The cylinder of a tree cutter lies in a folded steel housing that has to be bolted to the hook plate. At each cut the cylinder tries to push housing and hook apart with up to 127 kN along its axis. One of these parts on each side carries half.

From the bolt nearest the hook, along the cylinder:

- The hook plate has one M20 thread at 0 and M12 threads at 40 and 75 mm, all in one line.
- The housing's flat side wall, 8 mm thick and of S235, runs parallel to that line, 28 mm from it.
- The cylinder's axis lies 31.5 mm above the hook plate's lower face.
- Bolts go in from below, with washers of 37 and 24 mm.
- The housing comes off when the cylinder is serviced.
- Repeated load, outdoors; 300 a year, and left and right should be one part.

Half of 127 kN is 64 kN on each side. The bolts stand in clearance holes, 1 mm over size, so one may take the load before the others touch. If that is the M20, it presses on 20 x 12 mm, or 267 MPa. S355 of 12 mm carries that; the softer S235 would not.

In round holes it could also be an M12. That would press with 444 MPa, which is too much for S355 as well, and 64 kN is more than the 40 kN that shears an M12 of class 8.8. So the two M12 holes are slots, 13 mm wide and 15 mm long along the cylinder. Each M12 has 1.5 mm of play either way and the M20 only 0.5, so the M20 touches first as long as the spacing of holes and threads is true to 1 mm; that one shears only at 118 kN.

The part is a flat, laser-cut plate with a straight edge of 128 mm for the weld to the housing. The hook plate lies on the upper face, so the seam has room only below; 5 mm thick, it sees 100 MPa from the thrust alone. But the thrust runs 43.5 mm above the seam, and the bolts hold 28 mm beside it. If the seam takes these moments of 2.8 and 1.8 kN m alone, they add 204 and 131 MPa at its ends. Together that is 262 MPa, and a fillet weld on S235 is allowed 208.

So a seam along the straight edge only is too weak. It is therefore also carried round both ends of that edge, over the plate's full 12 mm, which brings it down to about 185 MPa. There it is ground flush with the upper face, so that the hook plate lies flat. The 185 MPa are for a load at rest; repeated cuts can still crack the seam, so its ends must be looked at every week, from below and with the housing on, and a cracked seam must be mended before the next cut.

It reaches about 50 mm out from the wall. The M20's washer then has 9 mm between its edge and the wall for the weld, and stays inside the outer edge. At least 14 mm of plate is left beyond the end holes, and the outer corners are rounded.

With no bend or countersink, the same plate turned over serves the other side.

The part in OpenSCAD (millimetres):

```openscad
/*
Housing lug, drawn flat: x counts from the cylinder's axis, y along it and away from the hook, with the M20 hole at y = 399.

The upper face is z = 12 on one side of the housing and, turned over, z = 0 on the other.
*/

$fn = 96;
eps = 0.01;

HOUSING_HALF = 61;
HOUSING_BOLTS = [[399, 20], [439, 12], [474, 12]];  // [y, thread] of each bolt
HOUSING_BOLT_V = 89;  // x of all three
LUG_T = 12;
HOUSING_LUG = [[HOUSING_HALF, 372], [114, 376, 16], [110, 496, 12], [HOUSING_HALF, 500]];  // the straight edge is welded to the housing from below and round both its ends
SLOT_SHIFT = 1;  // the M12 holes are drawn out this far each way along the cylinder, so that the M20 touches first

function xy(c) = [c[0], c[1]];
function unit(v) = v / norm(v);

// Arc of radius r, tangent to both edges of the corner at point, counterclockwise.
function corner_arc(before, point, after, r) =
    let (
        back = unit(before - point),
        on = unit(after - point),
        half = acos(back * on) / 2,
        centre = point + unit(back + on) * r / sin(half),
        first = point + back * r / tan(half) - centre,
        start = atan2(first[1], first[0]),
        turn = 180 - 2 * half,
        steps = ceil($fn * turn / 360)
    )
    [for (i = [0 : steps])
        let (a = start + turn * i / steps)
        centre + r * [cos(a), sin(a)]];

// A flat shape through [x, y] or [x, y, radius] corners, counterclockwise.
module outline(corners) {
    n = len(corners);
    polygon([
        for (k = [0 : n - 1])
            let (corner = corners[k], point = xy(corner))
            each len(corner) > 2
                ? corner_arc(xy(corners[(k + n - 1) % n]), point, xy(corners[(k + 1) % n]), corner[2])
                : [point]
    ]);
}

module bolt_hole(u, size) {
    shift = size == 20 ? 0 : SLOT_SHIFT;
    hull()
        for (y = [u - shift, u + shift])
            translate([HOUSING_BOLT_V, y, -eps])
                cylinder(d = size + 1, h = LUG_T + 2 * eps);
}

difference() {
    linear_extrude(LUG_T)
        outline(HOUSING_LUG);
    for (bolt = HOUSING_BOLTS)
        bolt_hole(bolt[0], bolt[1]);
}
```
